- Connects two neighbouring AA cells in a holder: it presses on one cell's flat end and leads the current to the next cell's positive contact.
- Datum: the pressed cell's axis on the holder's end wall.
- The other contact is a rivet 14.5 to the side. Its shoulder is 4.1 in diameter and 0.56 high, under a 4.8 head.
- The wall has a narrow rest 7.8 to the side, between the two.
- With the longest cell in, as little as 2.3 mm is left between wall and cell. Cells may be 1.3 mm shorter.
- Force wanted: 5 to 12 N. Current up to 1.3 A.
- Cells are 14.5 in diameter and are changed often, by hand.
- Four per holder, 12,000 a year.

Spring and conductor are one piece of 0.6 mm wire, so there is no joint between them. Spring steel gives the force, and nickel plating keeps the contact clean.

An ordinary cylindrical coil would stack up turn on turn and could not shut to 2.3 mm. This one is conical: its centreline radius falls from 5 to 3 mm over four and a half turns, so most of its turns sink into each other. It stands 10.4 mm high when free. The force is estimated at up to about 11 N on the longest cell, to be tested.

From the coil's large end the wire runs along the wall to an eye that wraps 290° round the rivet's shoulder. There its bore is sprung open to 4.1 mm, the size of the shoulder. The wire is 0.04 mm thicker than the shoulder is high, so the rivet's head pinches it. A bend between coil and eye lies on the wall's rest and keeps the spring from turning.

The pinch alone wouldn't keep the joint good for 1.3 A: it presses the wire against the holder's ABS wall, which creeps, and an eye wound to the shoulder's own size would only touch it. So the eye is wound 10° tighter than it sits, to 300° and a bore of 3.94 mm when free. Sprung open onto the shoulder, it grips the rivet with an estimated 8 N, metal on metal, however the wall creeps.

CAD program (build123d, mm):

```python
"""Link spring."""

from math import asin, atan2, degrees, dist, radians
from build123d import *

CELL_D = 14.5
SPRING_WIRE, EYE_R, EYE_WRAP, KINK, KINK_R = 0.6, 2.35, 290, (7.8, 1.9), 1.6  # the eye as it sits on the rivet
EYE_FREE = 10  # degrees that the eye is wound tighter than it sits, so that it grips the rivet's shoulder
COIL_R = [5, 4.8, 4.5, 4.1, 3.7, 3.4, 3.1, 3, 3, 3]  # at each half turn; the turns nest, from 10.4 free to 2.3 under the longest cell, at up to about 11 N
COIL_PITCH = [0.9, 1.2, 2.4, 3, 3, 3, 3, 2.3, 0.8]


def link_path():
    """Moves of the link spring from the end of its eye: (length,) is straight, (degrees, radius, pitch) a bend, left if positive."""
    def cross_tangent(a, b, radii, turn):
        span = dist(a, b)
        return degrees(atan2(b[1] - a[1], b[0] - a[0]) + turn * asin(radii / span)) % 360, (span ** 2 - radii ** 2) ** 0.5

    down, first = cross_tangent((CELL_D, 0), KINK, EYE_R + KINK_R, 1)
    up, second = cross_tangent(KINK, (0, 0), KINK_R + COIL_R[0], -1)
    wrap = EYE_WRAP + EYE_FREE
    free_r = EYE_R * EYE_WRAP / wrap  # the same length of wire
    heading = down - wrap
    middle = Vector(CELL_D, 0) + Vector(EYE_R - free_r, 0).rotate(Axis.Z, down - 90)  # leaves the straight wire where it sits
    start = middle + Vector(free_r, 0).rotate(Axis.Z, heading - 90)
    return start, heading, [(wrap, free_r, 0), (first,), (up - down, KINK_R, 0), (second,), *coil_moves()]


def coil_moves():
    return [(180, (a + b) / 2, pitch) for a, b, pitch in zip(COIL_R, COIL_R[1:], COIL_PITCH)]


def wire_form(start, heading, moves):
    """Spring wire along its moves; z = 0 is the wall that it lies on."""
    at, points = start + Vector(0, 0, SPRING_WIRE / 2), []
    for move in moves:
        ahead = Vector(1, 0).rotate(Axis.Z, heading)
        if len(move) == 1:
            steps = round(move[0])
            points += [at + ahead * move[0] * k / steps for k in range(steps)]
            at += ahead * move[0]
            continue
        angle, radius, pitch = move
        arm = ahead.rotate(Axis.Z, -90 if angle > 0 else 90) * radius
        steps = round(radians(abs(angle)) * radius)
        arc = [at - arm + arm.rotate(Axis.Z, angle * k / steps) + Vector(0, 0, pitch * angle / 360 * k / steps) for k in range(steps + 1)]
        points, at, heading = points + arc[:-1], arc[-1], heading + angle
    with BuildPart() as wire:
        with BuildLine() as path:
            Spline(*points, at)
        with BuildSketch(Plane(path.line @ 0, z_dir=path.line % 0)):
            Circle(SPRING_WIRE / 2)
        sweep(binormal=path.edge().moved(Pos(0, 0, CELL_D)))
    return wire.part


result = wire_form(*link_path())
```
